Inside a servo motor's encoder, a hub carries the code disc and a magnet ring on the end of the shaft. Stations are mm behind the shaft's shoulder, which is 11 mm across.

- Shaft stub: 5.985 across, 8.5 long, with a flat 0.5 deep from 4.0 to its end. The flat sets the angle.
- Glass disc: 26 outside, 14 bore, 0.5 thick, front face at 1.5, well centred.
- Magnet ring: 34 outside, 27 bore, 1 thick, front face at 1.0.
- A cup round it has its rim at 4.8, and a tool must reach the hub over that rim.
- A board with a 16 mm hole is fitted later, from 4.8 to 6.0; the cover is at 10.
- Acceleration up to 87,000 rad/s², speed up to 4500 rpm.
- It must come off again for service.
- 20,000 a year.

Disc and ring must run true to the shaft, so the bore and both seats are turned in one chucking. Aluminium 6061 keeps the inertia low: hub, disc and ring come to about 0.01 kg cm², which at full acceleration asks for only 0.09 N m. Two M3 set screws at 90° hold that and come undone again. The first bears on the flat and sets the angle.

The screws sit at 6.3 mm, so a 1.5 mm key passes at least 0.6 mm over the cup's rim.

A flange, 34 mm across and 1 mm thick, backs the ring. A step to 1.5 mm centres the ring and carries the disc. Both seats are 0.06 mm under the bores of the glass and the magnet, which leaves room for adhesive. It also lets each sit up to 0.03 mm off centre, and at any angle, so they are glued on a jig that centres the disc's track and sets the disc's index and the ring's poles to the first set screw. The body is 13.94 mm across, so the board passes over it with 1 mm all round. At 8.6 mm long it stays 1.4 mm from the cover.

The model, in build123d:

```python
"""Encoder hub."""

import math
from build123d import *

CAST_R = 1
LEAD_IN = 0.4
M3 = 3
GLUE = 0.03
STUB_D = 6
POLE_RING = (34, 27, 1)  # outside, inside, thick; three Hall latches read it
HUB_D = 14
HUB_L = 8.6
HUB_FLANGE_T = 1
DISC_SEAT_H = 1.5
SET_SCREW_AT = 6.3


def polar(r, angle):
    return r * math.cos(math.radians(angle)), r * math.sin(math.radians(angle))


def section(points, rounded=(), radius=CAST_R):
    """A half section through the z axis, from (radius, z) corners; those listed by index are rounded."""
    with BuildSketch(Plane.XZ) as half:
        Polygon(*points, align=None)
        for k in rounded:
            fillet(half.vertices().sort_by_distance((*points[k], 0))[0], radius)
    return half.sketch


HUB_OUTSIDE = [(HUB_D / 2 - GLUE - LEAD_IN, HUB_L), (HUB_D / 2 - GLUE, HUB_L - LEAD_IN), (HUB_D / 2 - GLUE, DISC_SEAT_H), (POLE_RING[1] / 2 - GLUE, DISC_SEAT_H),
               (POLE_RING[1] / 2 - GLUE, HUB_FLANGE_T), (POLE_RING[0] / 2, HUB_FLANGE_T), (POLE_RING[0] / 2, 0)]
HUB_BORE = [(STUB_D / 2 + LEAD_IN, 0), (STUB_D / 2, LEAD_IN), (STUB_D / 2, HUB_L)]
SET_SCREW_ANGLES = (0, 90)  # the first bears on the shaft's flat

with BuildPart() as hub:
    revolve(section(HUB_OUTSIDE + HUB_BORE), Axis.Z)
    for angle in SET_SCREW_ANGLES:
        with BuildSketch(Plane((0, 0, SET_SCREW_AT), z_dir=(*polar(1, angle), 0))):
            Circle(M3 / 2)
        extrude(amount=HUB_D, mode=Mode.SUBTRACT)

result = hub.part
```
